The grip of a flush cabinet lock, 100,000 a year. It folds into a trough, rises 45° and turns the lock.

Datum: spindle axis, back of flange; z outward, grip toward −y; mm.
- Trough 25.5 wide at z 4, narrowing 1° a side; lie flush at z 4.
- Spindle fork 14.4 wide; Ø4 pin at z −5; flat floor at z −11 is the stop. Cheeks arch up to z 1.
- Torsion spring on the pin, Ø8.8 x 8; one leg presses upward at z 1.8.
- A sprung hook, edge y −101.4, underside z 1, must snap over the end.
- Key plug Ø12.8 at y −85, with Ø15.6 cap. Its 5 mm wide wafers reach radius 7.6, down to z −12; they lock it at 0° and 90°.
- The plug's bolt, 11 wide, top at z −17.25, needs stops 90° apart.
- Ø3 pin crosses at y −75.1, z −15.5.
- Pull at the end 220 N; torque 15 N m.

A visible grip with a hinge, a latch and a lock bore calls for a zinc die casting, buffed and chromed. Only the hinge hole and the plug's bore are reamed.

The grip is 24.6 mm wide and 7 mm high, hollow at the back with 2.2 mm walls. Toward the hinge the side walls deepen by up to 4 mm, because a 220 N pull on the raised end bends them: 17.6 N m over 125 mm³ is 140 MPa; the throat sees 165.

The heel is cut at 45°, so it lands flat on the fork's floor, up to 8.4 mm from the pin. Its edge is chamfered to clear the fork's corners.

A lip on the end has a ramp below, which pushes the hook aside on closing.

The barrel round the plug has wafer grooves at 0° and 90°, open toward the face so that the die forms them. Its skirt stops the bolt, and a step clears the cross pin.

The part in CadQuery (millimetres):

```python
"""Handle. The origin is on the spindle axis at the back of the grip, at z -3 from the brief's datum.

Names that end in _z, barrel() and barrel_room() keep the brief's heights.
"""

import cadquery as cq
from math import cos, radians, sin, tan

draft_angle, fine_draft = 1, 0.6
free = 0.2
slope = tan(radians(draft_angle))
face_w = 40
face_z = 4
fork_w = 14.4
cheek_z = 1
fork_z, fork_r = -11, 0.8
back_z = -3
hinge_z = -5
hinge_d = 4
handle_w, handle_l, handle_h, handle_wall = 24.6, 101, face_z - back_z, 2.2
neck_w, shoulder_y = 14.2, -14.5
crown_y, crown_r, heel_r = -6.3, 7.5, 16.5
slot_w, hollow_y, relief_r, lift_angle = 8.6, -18.5, 21.5, 45
lip_w, lip_l, lip_lead, hook_z = 14, 2, 0.7, 1
keel = [(-13, 0), (-19, -4), (-35, -3.6), (-75, 0)]  # the side walls deepen toward the hinge
knuckle = [(12, 1), (keel[1][0], 1), keel[1], keel[0], (-7.5, -7), (1.5, -7), (12, -3)]
throat_r = 3  # between knuckle and keels; it passes over the flange from 37 degrees of lift
pivot_y = -handle_l - lip_l
pin_d = 3
cylinder_y = -85
seat_d = 16.4
barrel_d, barrel_bore, barrel_z, skirt_z = 20.4, 13, -17, -19
plug_d = barrel_bore - 0.2
bolt_hub = 8
bolt_w = 11
key_angle = 90
keeper_z = barrel_z + pin_d / 2
overtravel = 0.7  # the handle can be pushed so far past the latch, onto the keeper pin
wafer_l = plug_d - 0.1
wafer_w = 5
wafer_t = 1
wafer_throw = 1.25
wafer_play = 0.2
cut_first = 5.5
cut_pitch = 2.5
code = "ABCBB"


def up(z):
    return cq.Workplane("XY", origin=(0, 0, z))


def down(z):
    """A workplane that faces the back of the lock."""
    return cq.Workplane(cq.Plane(origin=(0, 0, z), xDir=(-1, 0, 0), normal=(0, 0, -1)))


def span(width, y0, y1):
    """A rectangle on the centre line from y0 to y1."""
    return cq.Sketch().push([(0, (y0 + y1) / 2)]).rect(width, y1 - y0).reset()


def across(profile):
    """A side profile (y, z), extruded right across the piece."""
    return cq.Workplane("YZ", origin=(-face_w / 2, 0, 0)).placeSketch(profile).extrude(face_w)


def cross_hole(y, z, d):
    """A pin hole right across the piece."""
    return across(cq.Sketch().push([(y, z)]).circle(d / 2).reset())


def handle_plan():
    end_y = -handle_l - handle_h * slope
    return (
        cq.Sketch()
        .push([(0, crown_y)])  # neck
        .circle(heel_r)
        .rect(neck_w, 3 * heel_r, mode="i")
        .reset()
        .push([(0, shoulder_y)])  # round shoulders
        .circle(handle_w / 2)
        .reset()
        .push([(0, (end_y + shoulder_y) / 2)])
        .rect(handle_w, shoulder_y - end_y)
        .reset()
        .clean()
        .vertices("<Y")
        .fillet(1.5)
        .reset()
        .vertices(
            cq.selectors.BoxSelector(
                (-neck_w / 2 - 0.01, shoulder_y, -1), (neck_w / 2 + 0.01, heel_r, 1)
            )
        )
        .fillet(1)
        .reset()
    )


def lip_plan():
    return (
        span(lip_w, pivot_y - (hook_z - back_z) * slope, 1 - handle_l)
        .vertices()
        .fillet(0.5)
        .reset()
    )


def cast_handle():
    gap, ceiling, z0, lift = back_z - fork_z, handle_h - handle_wall, -back_z, radians(lift_angle)

    # knuckle
    knuckle_plan = (
        span(neck_w, keel[1][0] - 1, knuckle[0][0])
        .push([(0, crown_y)])
        .circle(heel_r, mode="i")
        .reset()
        .vertices(">Y")
        .fillet(1)
        .reset()
    )
    flank = (
        cq.Sketch()
        .polygon([*knuckle, knuckle[0]])
        .vertices(cq.selectors.NearestToPointSelector((*keel[0], 0)))
        .fillet(throat_r)
        .reset()
    )
    # heel: it lands flat between the fork's fillets
    heel_y, heel_c = hinge_z - fork_z, fork_r + 0.2
    heel = (
        cq.Workplane(
            cq.Plane(origin=(0, 0, hinge_z + z0), xDir=(1, 0, 0), normal=(0, cos(lift), sin(lift)))
        )
        .workplane(offset=-handle_w)
        .polyline(
            [
                (-fork_w / 2, -handle_w),
                (fork_w / 2, -handle_w),
                (fork_w / 2, heel_y - heel_c),
                (fork_w / 2 - heel_c, heel_y),
                (-fork_w / 2 + heel_c, heel_y),
                (-fork_w / 2, heel_y - heel_c),
            ]
        )
        .close()
        .extrude(2 * handle_w)
    )
    body = (
        down(0)
        .placeSketch(knuckle_plan)
        .extrude(gap, taper=draft_angle)
        .intersect(across(flank))
        .intersect(heel)
    )

    # keels, which carry the pull on the raised handle
    keels = (
        down(0)
        .placeSketch(handle_plan())
        .extrude(gap, taper=draft_angle)
        .intersect(across(cq.Sketch().polygon([*keel, keel[0]])))
    )

    # grip
    grip = (
        up(0)
        .placeSketch(handle_plan())
        .extrude(handle_h, taper=draft_angle)
        .faces(">Z")
        .edges()
        .fillet(0.5)
    )
    body = body.union(keels).union(grip)

    # domed head
    dome = (
        cq.Workplane("YZ", origin=(0, crown_y, 0))
        .moveTo(crown_r, handle_h)
        .radiusArc((heel_r + 0.4, 0.4), 22)
        .lineTo(heel_r + 0.4, handle_h + 1)
        .lineTo(crown_r, handle_h + 1)
        .close()
        .revolve(150, (0, 0, 0), (0, 1, 0))
        .rotate((0, crown_y, 0), (0, crown_y, 1), -75)
    )
    body = body.cut(dome)

    for side in (1, -1):  # the shoulders clear the cheeks, and the flange when raised
        relief = (
            cq.Workplane(
                cq.Plane(
                    origin=(side * (neck_w / 2 + 0.02), 0, 0),
                    xDir=(0, 1, 0),
                    normal=(side, 0, -slope),
                )
            )
            .center(0, side * (cheek_z + 0.5 - relief_r + z0))
            .circle(relief_r)
            .extrude(handle_w / 2)
        )
        body = body.cut(relief)

    # lip
    body = body.union(up(0).placeSketch(lip_plan()).extrude(hook_z + z0, taper=draft_angle))
    nose, top = pivot_y - 0.2, hook_z + z0
    # its closing ramp, and a lead-in for the hook
    ramp = [(-handle_l - 0.2, 0), (nose, top - lip_lead - 0.4), (nose, 0)]
    lead = [(nose, top - lip_lead - 0.2), (pivot_y + lip_lead, top), (nose, top)]
    for points in (ramp, lead):
        body = body.cut(across(cq.Sketch().polygon([*points, points[0]])))

    # hollow back
    hollow_plan = (
        span(handle_w - 2 * handle_wall + 2 * gap * slope, 1.8 - handle_l, hollow_y)
        .push([(0, cylinder_y)])
        .circle(barrel_d / 2 + 0.1, mode="s")
        .reset()
        .vertices()
        .fillet(1)
        .reset()
    )
    hollow = (
        up(-gap)
        .placeSketch(hollow_plan)
        .extrude(gap + ceiling, taper=draft_angle)
        .faces(">Z")
        .edges()
        .fillet(0.6)
    )

    # room for the torsion spring
    slot = (
        up(-gap)
        .placeSketch(span(slot_w + 2 * gap * slope, hollow_y - 2, ceiling + 0.3))
        .extrude(gap + ceiling, taper=draft_angle)
        .faces(">Z")
        .edges(">Y")
        .fillet(ceiling - 0.5)
    )

    return (
        body.cut(hollow)
        .cut(slot)
        .union(barrel().translate((0, cylinder_y, z0)))
        .cut(barrel_room().translate((0, cylinder_y, z0)))
    )


def barrel():
    """The boss round the plug. The ends of its skirt stop the bolt."""
    corner = -bolt_w / 2 - 0.05
    bolt_room = (
        cq.Sketch()
        .circle(bolt_hub + 0.4)
        .push([(corner + barrel_d / 2, corner + barrel_d / 2)])
        .rect(barrel_d, barrel_d)
        .reset()
        .clean()
    )
    # step for the keeper pin
    step = (
        up(skirt_z)
        .placeSketch(span(2 * barrel_d, bolt_hub - 0.1, barrel_d))
        .extrude(keeper_z + pin_d / 2 + overtravel - skirt_z, taper=draft_angle)
    )
    return (
        down(back_z)
        .circle(barrel_d / 2)
        .extrude(back_z - skirt_z, taper=draft_angle)
        .cut(up(skirt_z).placeSketch(bolt_room).extrude(barrel_z - skirt_z, taper=draft_angle))
        .cut(step)
    )


def barrel_room():
    """Seat of the cap, cored bore of the plug, and wafer grooves for the locked and the open position."""
    lean, groove_z = tan(radians(fine_draft)), wafer_z(len(code) - 1) - wafer_t
    seat = down(face_z).circle(seat_d / 2).extrude(face_z, taper=2 * draft_angle)
    bore = down(0).circle(barrel_bore / 2 - 0.15).extrude(-barrel_z, taper=1.5 * draft_angle)
    groove_plan = (
        cq.Sketch()
        .circle(wafer_l / 2 + wafer_throw - (groove_z + wafer_t / 2) * lean)
        .rect(wafer_w + wafer_play - 2 * groove_z * lean, seat_d, mode="i")
    )
    groove = down(0).placeSketch(groove_plan).extrude(-groove_z, taper=fine_draft)
    room = seat.union(bore)
    for turn in (0, key_angle):
        room = room.union(groove.rotate((0, 0, 0), (0, 0, 1), turn))
    return room


def wafer_z(i):
    return face_z - cut_first - i * cut_pitch


plug_hole = (
    cq.Workplane("XY", origin=(0, cylinder_y, -face_w / 2)).circle(barrel_bore / 2).extrude(face_w)
)

result = cast_handle().cut(cross_hole(0, hinge_z - back_z, hinge_d + free)).cut(plug_hole)
```
